This frame carries every other piece of a pluggable optical transceiver. Sizes in mm: x rearward from the cage stop, z up from the underside, y from centre.

- Cage: section 13.55×8.55, length 47.5; underside open behind x 37.1, 11.9 wide.
- LC ports: 4.69 square, y ±3.125, z 4.55, catches x −4.6.
- Optics: barrels Ø2.92, flanges seat at x 5.85; a clamp behind them ends at x 7.70.
- Laser: top z 7.15, x 9.9–17.3, y 0.575–5.675; pad gap 0.75.
- Board: top z 3.25, width 11.3; M1.6 screw at x 34.6.
- Latch rocker: axles Ø1.2, span 8.6, x −4, z −0.65, carrying 90 N rearward; arm lifts to z 1.7; its leaf spring has a Ø1.1 hole at x −5.7.
- Bail: eyes Ø1.5 at x −7.7, z 0.25; legs 12.88 apart inside; dimple x −5.75.
- Sheet covers: 0.12 below, barbs x 7.85 and 36.1; 0.10 on top, barbs x 5.8.

Front width limit 14.2. Yearly: 100,000.

Square ports, bearings and board seats in one piece, 100,000 times a year, call for die casting. I choose zinc because it fills thin webs, with nickel plating on top.

The roof is 1.0 thick and thins to 0.65 over the laser, where a recess sets the pad gap. The ports taper by only 0.1 degree, from 4.75 to 4.70 before plating, so the plug stays guided to the bottom. A bulkhead 1.75 thick takes the barrels and gives the flanges an upright seat. Behind it a key hangs from the roof at x 7.65, so the clamp wedges by 0.05.

The axle slots open forward for assembly and are closed at the rear, where the 90 N arrives. The port floor above the latch is only 0.45, the thinnest web in the casting.

Bail pins are bevelled in front so the bail can spring over them; they span 14.0. The bail's legs stand 6.44 from centre inside, so the bevel takes 0.65 along both x and y and starts at y ±6.35, 0.09 inside them. A bevel of 0.495 would start at y ±6.505, and each leg would butt on 0.065 of blunt pin. Ledges and a tapped boss seat the board. Sloped lugs catch the lower cover's barbs, and pockets take the upper one's.

The part in CadQuery (millimetres):

```python
"""Body."""

from math import radians, sqrt, tan
import cadquery as cq

WIDTH, HEIGHT, LENGTH = 13.55, 8.55, 47.5
EDGE_R, SEAM, PLAY, SLACK = 0.3, 0.15, 0.025, 0.1
ROOF_END, TOP_BEVEL, LOW_BEVEL = 45.2, (1.9, 1.1), (2.5, 1.7)
BAY_X, BAY_W = 37.1, 11.85  # draft makes it 11.9 where the host's connector enters
ROOM_W, NECK_W, ROOF_Z, RIM_Z = 11.5, 10.9, 7.55, 0.6
LEDGE_X, LEDGE_Y, BOSS_D, PAD_SEAT, REAR_WALL_T, CARD_GAP = 23, 5.2, 3.4, 0.35, 0.8, 0.2
DRAFT, FINE_DRAFT = 1, 0.5
NOSE_W, NOSE_L, NOSE_TOP, NOSE_DROP, FOOT_R = 13.8, 9.25, 9.35, 1.85, 1
CHEEK_W, CHEEK_T, FOOT_X, BROW_X = 12.6, 1.5, -5.5, -6.9
FRONT_KNEE, FRONT_R, REAR_KNEE, REAR_R = 4.8, 5.6, 3.2, 16
CHANNEL_W, CHANNEL_Z, CHANNEL_END, LIFT_X, LIFT_Z = 6.4, 1.55, 5.25, 0.7, 1.75  # for the rocker
PORT_PITCH, AXIS_Z, MOUTH, PORT_DRAFT = 6.25, 4.55, 4.75, 0.1
CATCH_X, WINDOW_END, WINDOW_W = -4.6, -0.8, 4.95
LIP_GAP, LIP_Z, EAR_Z, LEVER_W, LATCH_Z = 3.4, 7.55, 8.55, 2.7, 7.85
PORT_END = CATCH_X + 8.7
WALL_X = CHANNEL_END + 0.6  # the bulkhead shuts both ports and the rocker's channel
COVER_T = 0.12
STRIP_T = 0.1
SPRING_R = 4
COLLAR_END = 6.95
COVER_END = 38.75
COVER_TOP = 7.35
FLOOR_END = 35.8
ROOT_X = 4.65
GROOVE_L, GROOVE_DEEP, TOP_GROOVE = 1.8, 0.35, 0.15  # room for the fingers' tips in the cage
PANEL_X, PANEL_Z, PANEL_L, PANEL_H, PANEL_R, PANEL_DEEP = 21.8, 3.75, 22.5, 4.6, 0.3, 0.1
CATCHES = (7.85, 36.1)
CATCH_SILL = 4.95
BARB_W = 1.3
BARB_ROOT = 6.85
BARB_END = 5.85
CATCH_Z = BARB_END - SEAM
BARB_IN = 0.35
LEG_BARB_W = 0.9
LEG_BARB_ROOT = 6
LEG_BARB_END = 7
SEAT_Y, SEAT_Z = WIDTH / 2 - COVER_T - PLAY, COVER_T + PLAY
LEG_X = (ROOT_X + COLLAR_END) / 2
PIVOT_X = -7.7
PIVOT_Z = 0.25
PIN_D = 1.4
PIN_SPAN = 14
PIN_BEVEL = 0.65  # along x and y; starts inside the bail's legs, so they ride up
BAR_FRONT = -7
BAR_REAR = -4.5
DIMPLE_D = 0.5
DIMPLE_H = 0.47
DETENT_D, DETENT_DEEP = 2, DIMPLE_H - SLACK
DIMPLE_X = (BAR_FRONT + BAR_REAR) / 2
POST_X = 2.55
POST_W = 2.6
POST_H = 0.65
POST_LAND = 0.6
AXLE_X = -4
AXLE_Z = -POST_H
AXLE_D = 1.2
AXLE_L = 8.6
AXLE_PLAY = 0.15
ARM_END = POST_X + POST_LAND
PEG_X, PEG_D, PEG_H = -5.7, 1, 0.5
BARREL_D = 2.92
BARREL_PLAY = 0.12
FLANGE_D = 4
FLANGE_END = WALL_X + 0.6
CAN_X = 9.9
LASER_L = 7.4
LASER_W = 5.1
CLAMP_T = 1.1
RIB_H = 0.15
CRUSH = 0.05
KEY_X, KEY_END, KEY_W, KEY_Z = FLANGE_END + CLAMP_T + RIB_H - CRUSH, CAN_X - 0.2, 2, AXIS_Z - 0.6
BOARD_T = 1
BOARD_Z = 2.25
SCREW_X = 34.6
SCREW_D = 1.6
TAP_D = 1.25
TAP_DEEP = 3.6
DRILL_DEEP = 4.2
BOARD_TOP = BOARD_Z + BOARD_T
SIDES = (1, -1)
PORTS = (PORT_PITCH / 2, -PORT_PITCH / 2)  # transmit, receive


def span(plane, u0, u1, v0, v1, r=0):
    """A rectangle from edge to edge on a workplane."""
    outline = cq.Sketch().rect(abs(u1 - u0), abs(v1 - v0))
    if r:
        outline = outline.vertices().fillet(r)
    return plane.center((u0 + u1) / 2, (v0 + v1) / 2).placeSketch(outline)


def pad_form(plane, length, width, radius, height):
    """An emboss with walls at 45 degrees, standing on a plane; the sizes are those of its top."""
    u, v = length / 2 + height, width / 2 + height
    return span(plane, -u, u, -v, v, radius + height).extrude(height, taper=45)


def leaning(x, z):
    """Where a drafted face that passes x at the optical axis lies at the height z."""
    return x + (AXIS_Z - z) * tan(radians(DRAFT))


# grooved collar under the fingers, waist under the cover, bevelled tail
half, top, radius = SEAT_Y - STRIP_T, HEIGHT - STRIP_T - PLAY, SPRING_R * COVER_T
cross = cq.Workplane("YZ")
profile = cq.Workplane("XZ")
waist = cq.Workplane("YZ", origin=(COLLAR_END + SEAM, 0, 0))
waist_l = COVER_END - COLLAR_END + SEAM / 2
body = (
    span(cross, GROOVE_DEEP - half, half - GROOVE_DEEP, SEAT_Z + GROOVE_DEEP, top - TOP_GROOVE, radius)
    .extrude(GROOVE_L)
    .union(
        span(cq.Workplane("YZ", origin=(GROOVE_L, 0, 0)), -half, half, SEAT_Z, top, radius)
        .extrude(COLLAR_END + SEAM - GROOVE_L)
    )
    .union(span(waist, -WIDTH / 2, WIDTH / 2, 0, HEIGHT, EDGE_R).extrude(LENGTH - COLLAR_END - SEAM))
    .cut(
        span(waist, -WIDTH, WIDTH, -1, COVER_TOP + SEAM / 2).extrude(waist_l)
        .cut(span(waist, -SEAT_Y, SEAT_Y, SEAT_Z, HEIGHT, radius).extrude(waist_l))
    )
    .cut(span(profile, FLOOR_END, COVER_END + SEAM, 0, RIM_Z).extrude(WIDTH, both=True))
    .cut(
        cq.Workplane("XZ")
        .polyline([(LENGTH - TOP_BEVEL[0], HEIGHT), (LENGTH, HEIGHT - TOP_BEVEL[1]), (LENGTH, HEIGHT)])
        .close()
        .extrude(WIDTH, both=True)
    )
    .cut(
        cq.Workplane("XZ")
        .polyline([(LENGTH - LOW_BEVEL[0], 0), (LENGTH, 0), (LENGTH, LOW_BEVEL[1])])
        .close()
        .extrude(WIDTH, both=True)
    )
)

# nose with its swept front, and the recesses and pins for the bail
nose = (
    span(cross, -NOSE_W / 2, NOSE_W / 2, 0, NOSE_TOP, EDGE_R).extrude(-NOSE_L)
    .union(span(cross, -NOSE_W / 2, NOSE_W / 2, -NOSE_DROP, AXIS_Z, FOOT_R).extrude(-NOSE_L))
)
body = (
    body.union(nose)
    .cut(
        cq.Workplane("XZ")
        .moveTo(-NOSE_L, FRONT_KNEE)
        .radiusArc((BROW_X, NOSE_TOP), FRONT_R)
        .lineTo(-NOSE_L, NOSE_TOP)
        .close()
        .extrude(NOSE_W, both=True)
    )
    .cut(span(profile, -NOSE_L, FOOT_X, -NOSE_DROP, CHANNEL_Z).extrude(NOSE_W, both=True))
)
for side in SIDES:
    recess = (
        cq.Workplane("XZ", origin=(0, side * CHEEK_W / 2, 0))
        .moveTo(FOOT_X, REAR_KNEE)
        .radiusArc((BAR_REAR + SEAM, NOSE_TOP), REAR_R)
        .lineTo(-NOSE_L, NOSE_TOP)
        .lineTo(-NOSE_L, 0)
        .lineTo(FOOT_X, 0)
        .close()
        .extrude(-side)
    )
    cheek = span(
        cq.Workplane("XZ", origin=(0, side * CHEEK_W / 2, 0)),
        -NOSE_L, PIVOT_X + PIN_D / 2 - PLAY, PIVOT_Z, CHANNEL_Z,
    ).extrude(side * CHEEK_T)
    pin = (
        cq.Workplane("XZ", origin=(PIVOT_X, side * PIN_SPAN / 2, PIVOT_Z))
        .circle(PIN_D / 2)
        .extrude(side * (CHEEK_T + (PIN_SPAN - CHEEK_W) / 2))
    )
    pin_bevel = (
        cq.Workplane("XY", origin=(PIVOT_X - PIN_D / 2, side * PIN_SPAN / 2, PIVOT_Z))
        .polygon(4, 2 * PIN_BEVEL)
        .extrude(PIN_D / 2, both=True)
    )
    body = body.cut(recess).union(cheek).union(pin).cut(pin_bevel)
body = body.cut(
    cq.Workplane("YZ", origin=(CATCH_X, 0, 0))
    .pushPoints([(side * CHEEK_W / 2, NOSE_TOP) for side in SIDES])
    .polygon(4, EDGE_R * sqrt(2))
    .extrude(-NOSE_L)
)
body = body.cut(
    cq.Workplane(
        obj=cq.Solid.makeCone(
            DIMPLE_D / 2, DETENT_D / 2, DETENT_DEEP, cq.Vector(DIMPLE_X, 0, NOSE_TOP - DETENT_DEEP)
        )
    )
)

# room for optics and board, with ledges, the clamp's key, the screw boss, the rear wall and the pad's seat
roof = cq.Workplane("YX", origin=(0, 0, ROOF_Z))  # looks down; y comes first
above = cq.Workplane("XY", origin=(0, 0, ROOF_Z))
body = (
    body
    .cut(span(roof, -ROOM_W / 2, ROOM_W / 2, CAN_X - 0.5, BAY_X + 1, 0.4).extrude(HEIGHT, taper=-DRAFT))
    .cut(span(roof, -NECK_W / 2, NECK_W / 2, WALL_X, CAN_X + 1, EDGE_R).extrude(HEIGHT, taper=-FINE_DRAFT))
    .union(  # an upright seat for the flanges
        span(
            cq.Workplane("YZ", origin=(WALL_X, 0, 0)),
            -SEAT_Y + 0.4, SEAT_Y - 0.4, AXIS_Z - FLANGE_D / 2, ROOF_Z,
        ).extrude(-SLACK)
    )
)
for side in SIDES:
    body = body.union(
        span(roof, side * LEDGE_Y, side * (SEAT_Y - 0.2), LEDGE_X, BAY_X + 1, 0.4)
        .extrude(ROOF_Z - BOARD_TOP, taper=DRAFT)
    )
body = body.union(
    span(roof, -KEY_W / 2, KEY_W / 2, leaning(KEY_X, ROOF_Z), KEY_END, 0.4)
    .extrude(ROOF_Z - KEY_Z, taper=DRAFT)
)
for start, wide in ((BAY_X - REAR_WALL_T, 2 * SEAT_Y - 0.8), (SCREW_X, BOSS_D - 0.6)):
    body = body.union(
        span(roof, -wide / 2, wide / 2, start, BAY_X + 1)
        .extrude(ROOF_Z - BOARD_TOP - CARD_GAP, taper=DRAFT)
    )
screw = cq.Workplane("XY", origin=(SCREW_X, 0, BOARD_TOP))
body = (
    body
    .union(
        cq.Workplane("YX", origin=(SCREW_X, 0, ROOF_Z))
        .circle(BOSS_D / 2)
        .extrude(ROOF_Z - BOARD_TOP, taper=DRAFT)
    )
    .cut(
        span(above, CAN_X, CAN_X + LASER_L, PORTS[0] - LASER_W / 2, PORTS[0] + LASER_W / 2, 0.5)
        .extrude(PAD_SEAT, taper=DRAFT)
    )
    .cut(span(roof, -BAY_W / 2, BAY_W / 2, BAY_X, LENGTH + 1, 0.4).extrude(HEIGHT, taper=-FINE_DRAFT))
    .cut(span(above, ROOF_END, LENGTH + 1, -BAY_W / 2, BAY_W / 2).extrude(HEIGHT - ROOF_Z))
    .cut(screw.circle(SCREW_D / 2).extrude(TAP_DEEP))  # M1.6
    .cut(screw.circle(TAP_D / 2).extrude(DRILL_DEEP))
)

# the rocker's channel, with the spring's peg; the axle slots open to the front, where the bail shuts the rocker in
for start, end, wide, high in (
    (FOOT_X - 1, ARM_END + SEAM, CHANNEL_W, CHANNEL_Z),
    (LIFT_X, ARM_END + SEAM, CHANNEL_W, LIFT_Z),
    (POST_X, CHANNEL_END + PLAY, POST_W + 2 * SEAM, LIFT_Z),
):
    body = body.cut(
        span(cq.Workplane("XY", origin=(0, 0, -NOSE_DROP)), start, end, -wide / 2 - 0.05, wide / 2 + 0.05)
        .extrude(high + NOSE_DROP, taper=DRAFT)
    )
body = body.union(
    cq.Workplane("YX", origin=(PEG_X, 0, CHANNEL_Z)).circle(PEG_D / 2).extrude(PEG_H, taper=5)
)
body = body.cut(
    span(
        profile,
        FOOT_X - 1, AXLE_X + AXLE_D / 2, AXLE_Z - AXLE_D / 2, AXLE_Z + AXLE_D / 2 + AXLE_PLAY, AXLE_D / 2,
    ).extrude(AXLE_L / 2 + SEAM, both=True)
)

# LC ports: plug bore, gap between the lips, channel for the ears, latch window
front = cq.Workplane("YZ", origin=(-NOSE_L, 0, 0))
crown = cq.Workplane("XY", origin=(0, 0, NOSE_TOP))
for y in PORTS:
    for wide, low, high, end, draft in (
        (MOUTH, AXIS_Z - MOUTH / 2, AXIS_Z + MOUTH / 2, PORT_END, PORT_DRAFT),
        (LIP_GAP, AXIS_Z, LATCH_Z, PORT_END, FINE_DRAFT),
        (MOUTH, LIP_Z, EAR_Z, WINDOW_END - 0.25, FINE_DRAFT),
    ):
        body = body.cut(span(front, y - wide / 2, y + wide / 2, low, high).extrude(end + NOSE_L, taper=draft))
    for start, end, wide, r in (
        (CATCH_X, WINDOW_END, WINDOW_W, EDGE_R),
        (-NOSE_L, CATCH_X + 1, LEVER_W, 0),
        (-NOSE_L, BROW_X, WINDOW_W, 0),
    ):
        body = body.cut(span(crown, start, end, y - wide / 2, y + wide / 2, r).extrude(EAR_Z - SEAM - NOSE_TOP))
    body = body.cut(
        cq.Workplane("YZ", origin=(PORT_END, y, AXIS_Z))
        .circle((BARREL_D + BARREL_PLAY) / 2)
        .extrude(WALL_X - PORT_END + SLACK)
    )
body = body.cut(
    span(front, -PORT_PITCH / 2, PORT_PITCH / 2, AXIS_Z - MOUTH / 2, HEIGHT + 2)
    .extrude(BROW_X + NOSE_L, taper=PORT_DRAFT)
)

# lugs and pockets for the barbs of cover and strip, and room for the cover's panels
for side in SIDES:
    pocket = cq.Workplane("XZ", origin=(0, side * (SEAT_Y - BARB_IN - 0.05), 0))
    for x in CATCHES:
        lug = (
            cq.Workplane("YZ", origin=(x, 0, 0))
            .polyline([
                (side * SEAT_Y, CATCH_SILL + 0.1),
                (side * WIDTH / 2, BARB_END - 0.45),
                (side * WIDTH / 2, CATCH_Z),
                (side * SEAT_Y, CATCH_Z),
            ])
            .close()
            .extrude(BARB_W / 2, both=True)
        )
        body = body.union(lug).cut(
            span(pocket, x - BARB_W / 2 - SLACK, x + BARB_W / 2 + SLACK, CATCH_Z, BARB_ROOT).extrude(-side)
        )
    body = body.cut(
        span(
            cq.Workplane("XZ", origin=(0, side * (SEAT_Y - STRIP_T - BARB_IN - 0.05), 0)),
            LEG_X - LEG_BARB_W / 2 - SLACK, LEG_X + LEG_BARB_W / 2 + SLACK, LEG_BARB_ROOT, LEG_BARB_END + SLACK,
        ).extrude(-side)
    )
    panel = cq.Workplane(cq.Plane((PANEL_X, side * SEAT_Y, PANEL_Z), (1, 0, 0), (0, -side, 0)))
    body = body.cut(pad_form(panel, PANEL_L + 0.2, PANEL_H + 0.2, PANEL_R, PANEL_DEEP))

result = body
```
